On a printing robot's forearm, a spiral pellet hose 56 mm in outside diameter must slide lengthwise beside a fixed round collar as the wrist moves. This part guides it there: the collar is 148 mm across, the hose's axis runs parallel 114 mm from the collar's, and a cable tie 7.6 mm wide and 1.5 mm thick goes round both collar and guide to hold them together. The hose is light but moves all day in pellet dust, and 1,500 guides are needed a year.

If the tie gripped the hose itself, the hose could not slide. The part is therefore a ring round the hose, standing on a saddle that the tie pulls against the collar.

I mould it in PA6, which slides well without grease. The ring has a 64 mm bore, 8 mm more than the hose, and a 4 mm wall. Its bore opens by 1.5 mm in radius toward each end, so the spiral does not catch on an edge.

The saddle is 40 mm wide, 3.5 mm thick and curved to the collar's 74 mm radius. Two ribs, 26 mm apart, join it to the ring and keep it from rocking. At 16 mm, the part is about twice as wide as the tie.

The side faces slope by at least 0.6° from the middle, so a plain two-part mould opens there without slides. A whole saddle, though, would be only 0.45 mm from the ring midway between the ribs, and the steel that forms this gap, 8 mm high in each half of the mould, would be too thin to last. I therefore leave the saddle out between the ribs, over a width of 22.8 mm; the steel there is as wide as that opening and in one piece with the steel that shapes the saddle's underside, and the saddle's two outer parts stand on the collar under the ribs.

The model, in FreeCAD:

```python
"""Nose runner."""

import math
import FreeCAD as App
import Part
from FreeCAD import Vector

WALL, DRAFT = 3.5, 0.6  # of the mouldings
RISE = math.tan(math.radians(DRAFT))
GUIDE_Y = 10
GUIDE_Z = 402
NOSE_COLLAR = 148
HOSE_TIE = (729, -74, 479)  # where the pellet hose is tied to the nose
RUNNER = (64, 4, 16)  # bore, wall and width of the ring inside each tie, through which the hose slides


def lathe(profile, x=0):
    """A solid of cones through (radius, height) points, about the upright axis at x."""
    cones = [Part.makeCone(r1, r2, z2 - z1, Vector(x, 0, z1)) for (r1, z1), (r2, z2) in zip(profile, profile[1:])]
    return cones[0].multiFuse(cones[1:]).removeSplitter()


def slab(points, start, end):
    """Extrudes an outline of points (y, z) along x from start to end."""
    corners = [Vector(start, y, z) for y, z in points]
    return Part.Face(Part.makePolygon(corners + corners[:1])).extrude(Vector(end - start, 0, 0))


d = NOSE_COLLAR
hose = math.hypot(HOSE_TIE[1] - GUIDE_Y, HOSE_TIE[2] - GUIDE_Z)
bore, wall, width = RUNNER
r, half, less = bore / 2, width / 2, RISE * width / 2


def waisted(r, sign):
    return [(r - sign * less, -half), (r, 0), (r - sign * less, half)]


def drafted(y, w):
    """The outline of a bar about y, w to each side at mid-height and drafted both ways."""
    return [(y - w, 0), (y - w + less, -half), (y + w - less, -half), (y + w, 0), (y + w - less, half), (y - w + less, half)]


p = lathe(waisted(d / 2 + WALL, 1))
p = p.common(slab(drafted(0, 20), 0, d))
p = p.cut(slab([(-13, -width), (13, -width), (13, width), (-13, width)], d / 2 - 8, hose))  # no saddle between the ribs, where the mould's steel would be only 0.45 thick
ribs = [slab(drafted(y, 1.6), d / 2 - 8, hose) for y in (-13, 13)]
p = p.multiFuse(ribs + [lathe(waisted(r + wall, 1), hose)]).removeSplitter()
p = p.cut(lathe(waisted(d / 2, -1)))
p = p.cut(lathe([(r + 1.5, -half), (r + 0.2, -4), (r, 0), (r + 0.2, 4), (r + 1.5, half)], hose))

result = p.removeSplitter()
Part.show(result)
```
